The part closes the open end of an actuator's cover tube and guides the push rod that slides through it. It is needed 8,000 times a year.

1. Tube: aluminium, 50.8 mm outside, bored to 48.0 mm for the last 14 mm. Take the tube's end face as datum.
2. Rod: 28 mm, polished, 300 mm of travel at up to 17 mm/s. The load acts along the rod.
3. The part holds a plain bearing, 32.05 mm outside and 12 mm long, and in front of it a rod wiper, 38.2 mm outside and 5 mm high. The wiper must be replaceable from outside.
4. Inside the tube, a nut on the rod comes to 15 mm behind the datum.
5. Outdoors, IP65, and hands touch the end.

Bearing and wiper in a row need 12 + 5 = 17 mm. I let 14 mm of that sink into the tube, which stays 1 mm clear of the nut, and leave a 3 mm flange outside. The part is round throughout, so it is turned from 6061 tube, with spigot and bearing seat in one chucking so that they run true to each other. The spigot is 48.06 mm, a press fit of 0.06. If the tube's 1.4 mm wall takes all of that stretch, it sees 0.06 / 48 x 69,000 = 86 MPa, which a hardened aluminium tube bears. The bearing seat is 32 mm and the wiper seat 38, open to the front. The flange matches the tube's 50.8 mm and is rounded by 3 mm for the hand. Anodising protects it outdoors. A dry press fit can't be relied on to keep water jets out, as IP65 asks, so the spigot is coated with sealant before it is pressed in.

CAD program (CadQuery, mm):

```python
"""Rod guide. Origin on its inner end, with Z toward the outside; the tube's end face, the brief's datum, is at z = 14."""

import math

import cadquery as cq

STROKE, OVERRUN = 300, 4  # between the limit switches; from there to each hard stop (the braked motor runs on by 1.5)
FRONT_FACE = 61
COLLAR_H = 3
NUT_LENGTH = 34
NUT_AT = FRONT_FACE + COLLAR_H + OVERRUN
TUBE_D = 50.8
MOUTH_AT = 424
RIM_R = 3
MOUTH_D = 48
GUIDE_AT = NUT_AT + NUT_LENGTH + STROKE + OVERRUN + 1
GUIDE_LENGTH = MOUTH_AT - GUIDE_AT
GUIDE_FIT = 0.06
ROD_BUSH_D = 32
WIPER_D = 38
WIPER_H = 5
ROD_BUSH_LENGTH = GUIDE_LENGTH - WIPER_H
GUIDE_SPIGOT = [(MOUTH_D - 0.8, 0), (MOUTH_D + GUIDE_FIT, 1), (MOUTH_D + GUIDE_FIT, GUIDE_LENGTH - RIM_R), (TUBE_D, GUIDE_LENGTH - RIM_R)]
GUIDE_INSIDE = [(ROD_BUSH_D + 0.8, 0), (ROD_BUSH_D, 0.8), (ROD_BUSH_D, ROD_BUSH_LENGTH), (WIPER_D, ROD_BUSH_LENGTH), (WIPER_D, GUIDE_LENGTH - 0.5), (WIPER_D + 0.6, GUIDE_LENGTH)]

RIM_MID = RIM_R * (1 - math.sqrt(0.5))

guide = (
    cq.Workplane("XZ")
    .polyline([(d / 2, z) for d, z in [(TUBE_D - 2 * RIM_R, GUIDE_LENGTH), *reversed(GUIDE_INSIDE), *GUIDE_SPIGOT]])
    .threePointArc((TUBE_D / 2 - RIM_MID, GUIDE_LENGTH - RIM_MID), (TUBE_D / 2 - RIM_R, GUIDE_LENGTH))
    .close()
    .revolve(360, (0, 0, 0), (0, 1, 0))
)

result = guide
```
